- Joins the index finger of a prosthetic hand to its knuckle. It is the hinge, and it must also reopen the finger when the cord goes slack.
- Datum: knuckle axis.
- Palm and finger each have a cross-wise pocket, 6 mm across, with its centre 8 mm from the axis. Its neck is 2.4 mm wide and flares toward the joint. In the middle of each pocket stands a ridge, 2.2 mm wide and 0.5 mm high.
- On the back of the hand the two end faces stand 2 mm apart when the finger is straight.
- The finger is 19 mm wide and reaches 10 mm behind the axis.
- Motion: 0 to 80°. Draw it at 63°, as in the fist.
- Load: a cord 8 mm in front of the axis pulls with up to about 45 N.
- Goes in from the side, without glue. 12 a year.

Hinge and return spring in one piece means rubber: polyurethane of 85 Shore A, cast by hand. The link is drawn as the fist bends it, at 63°. The mould that is used casts it bent 25° backward, so it still pushes when the finger is straight.

Two 6 mm round ends sit in the pockets, with a 2 mm web between them. Bent by 80°, the web runs on a radius of 5.7 mm, so its skin stretches by 1 / 5.7 = 17.5%, or about 23% counted from the free shape. A 3 mm web would stretch half as much again and be over three times as stiff.

Each end is split in the middle by 2.4 mm. It slides in from the flank until its halves snap over the ridge, which then keeps it from wandering out.

A 2 mm plate with the outline of the finger's back rises from the web. It fills the gap and cushions the two segments as the finger opens. The link is 18.6 mm wide, just inside the finger.

The part in CadQuery (millimetres):

```python
"""Index root link."""

import math
import cadquery as cq

DIGITS = {
    "Index": dict(at=(-100, -27, -40), fan=-2, width=19, back=10, front=13, arm=8, base=35, tip=45, bent=(63, 75)),
    "Middle": dict(at=(-100, -5.5, -40), fan=1, width=20, back=10, front=13, arm=8, base=39, tip=50, bent=(55, 57)),
    "Ring": dict(at=(-94, 15.5, -37), fan=6, width=18, back=9.5, front=12.5, arm=7.5, base=35, tip=46, bent=(52, 54)),
    "Little": dict(at=(-81, 34.5, -29), fan=12, width=16, back=8.5, front=11.5, arm=7, base=29, tip=39, bent=(51, 50)),
    "Thumb": dict(at=(-36, -35, 34.5), width=24, back=11, front=15, arm=10, base=29, tip=48, bent=(45, 35)),
}
DIGIT_FULLNESS = 2.6
LINK_REACH, LINK_BALL, LINK_WEB, LINK_BEND = 8, 6, 2, 4.8  # joint to ball, ball, web, joint to where the web runs straight
LINK_SHARES = (0.98, 0.94)  # of a digit's width and back: the same link serves both its joints
CUSHION, CUSHION_ROOT = 2, 0.8  # the plate between the backs of two segments, and the fillet at its root
SPLIT_W, SPLIT_FROM = 2.4, 4.3  # the split in each ball, which snaps over the ridge in its pocket


def sin(degrees):
    return math.sin(math.radians(degrees))


def cos(degrees):
    return math.cos(math.radians(degrees))


def tan(degrees):
    return math.tan(math.radians(degrees))


def steps(start, end, count):
    return [start + (end - start) * k / count for k in range(count + 1)]


def oval_point(angle, half, under, over, fullness):
    """(y, z) on an oval: fullness 2 is an ellipse, more is squarer."""
    c, s = cos(angle), sin(angle)
    r = (abs(c) ** fullness + abs(s) ** fullness) ** (-1 / fullness)
    return half * r * c, (over if s > 0 else under) * r * s


def arm_point(side, along, below, angle):
    """(x, z) on the arm at side -1 or 1 of a link bent through angle: along it from the joint, and below its middle."""
    x = along * cos(angle / 2) + below * sin(angle / 2)
    z = along * sin(angle / 2) - below * cos(angle / 2)
    return side * x, z


def dog_bone(reach, ball, web, bend, angle, half):
    """A link without its cushion: a bent web with a ball at each end, both turned up from the origin."""
    w, rise = web / 2, link_rise(angle)
    return (
        cq.Workplane("XZ")
        .moveTo(*arm_point(-1, reach, w, angle))
        .lineTo(*arm_point(-1, bend, w, angle))
        .threePointArc((0, rise - w), arm_point(1, bend, w, angle))
        .lineTo(*arm_point(1, reach, w, angle))
        .lineTo(*arm_point(1, reach, -w, angle))
        .lineTo(*arm_point(1, bend, -w, angle))
        .threePointArc((0, rise + w), arm_point(-1, bend, -w, angle))
        .lineTo(*arm_point(-1, reach, -w, angle))
        .close()
        .extrude(half, both=True)
        .pushPoints([arm_point(side, reach, 0, angle) for side in (-1, 1)])
        .circle(ball / 2)
        .extrude(half, both=True)
    )


def link_rise(angle):
    """How far the middle of a bent link's web lies inside the corner of its two ends."""
    return LINK_BEND * tan(angle / 4)


name = "Index"
joint = 0
angle = DIGITS[name]["bent"][joint]

d = DIGITS[name]
half, back, rise = LINK_SHARES[0] * d["width"] / 2, LINK_SHARES[1] * d["back"], link_rise(angle)
root = rise - LINK_WEB / 2 - CUSHION_ROOT - 0.6

link = (
    dog_bone(LINK_REACH, LINK_BALL, LINK_WEB, LINK_BEND, angle, half)
    .moveTo(0, (root + rise) / 2)
    .rect(CUSHION, rise - root)
    .extrude(half, both=True)
    .edges("|Y")
    .filter(lambda e: abs(e.Center().x) < CUSHION / 2 + 0.01 and e.Center().z > root + 0.1)
    .fillet(CUSHION_ROOT)
)

cushion = (
    cq.Workplane("YZ", origin=(0, 0, rise))
    .spline([oval_point(a, half - 0.1, back + rise / 2, d["front"], DIGIT_FULLNESS) for a in steps(180, 360, 12)])
    .close()
    .extrude(CUSHION / 2, both=True)
)
link = link.union(cushion)

# Each ball is split, and is pushed in from the flank until its halves lie on both sides of the pocket's ridge
split = (
    cq.Workplane("XY")
    .box(LINK_REACH, SPLIT_W, LINK_BALL + 0.4, centered=(False, True, True))
    .translate((SPLIT_FROM, 0, 0))
)
for turn in (180 + angle / 2, -angle / 2):
    link = link.cut(split.rotate((0, 0, 0), (0, 1, 0), turn))

result = link
```
